Our gimbal camera is out of balance: by estimate about 750 g mm too heavy at the front about the tilt axis, and about as much toward its motor about the roll axis. Cameras differ by a few grams, so the sideways balance has to be adjustable on the bench. Please design a counterweight.

It goes on the camera's flat back, 86 x 46 mm, which lies 23 mm behind the tilt axis. Datum is the back's centre, with the motor toward +x. The roll axis passes 6 mm to the +x side. M2 threads are at (-24, ±9). Screw heads 3.8 mm across stand at (±38.5, ±18.5). When the camera tilts, nothing may reach further than 33 mm from the tilt axis. It gets wet. 150 a year.

A plate of 41 x 31 x 3 mm in mild steel weighs about 29 g. Its middle lies 24.5 mm behind the tilt axis, which gives 710 g mm there. Centred at x = -20, it is 26 mm from the roll axis and gives about 760.

Steel keeps it thin. Its corners reach 30 mm from the tilt axis, inside the 33 allowed. In aluminium the same moment would need about 8 mm, and the corners would reach past 34.

Two slots let it slide 2 mm either way along x, which trims roll by 29 x 2 = 58 g mm each way without changing tilt. At 31 mm high it passes between the upper and lower screw heads wherever it is set.

It is a flat outline with 3 mm corners, so it is laser cut, then painted against rust.

The part in CadQuery (millimetres):

```python
"""Trim weight."""

import cadquery as cq

CLEAR = {2: 2.4, 2.5: 2.9, 3: 3.4, 4: 4.5}
TRIM, TRIM_X, TRIM_SCREW, TRIM_PLAY = (41, 31, 3), 20, (24, 9), 2  # the weight that balances roll and tilt, and how far it shifts


def trim_screws():
    return [(-TRIM_SCREW[0], way * TRIM_SCREW[1]) for way in (1, -1)]


weight = (
    cq.Workplane("XY")
    .moveTo(-TRIM_X, 0)
    .rect(*TRIM[:2])
    .extrude(TRIM[2])
    .edges("|Z")
    .fillet(3)
    .faces(">Z")
    .workplane(origin=(0, 0, 0))
    .pushPoints(trim_screws())
    .slot2D(2 * TRIM_PLAY + CLEAR[2], CLEAR[2])
    .cutThruAll()
)

result = weight
```
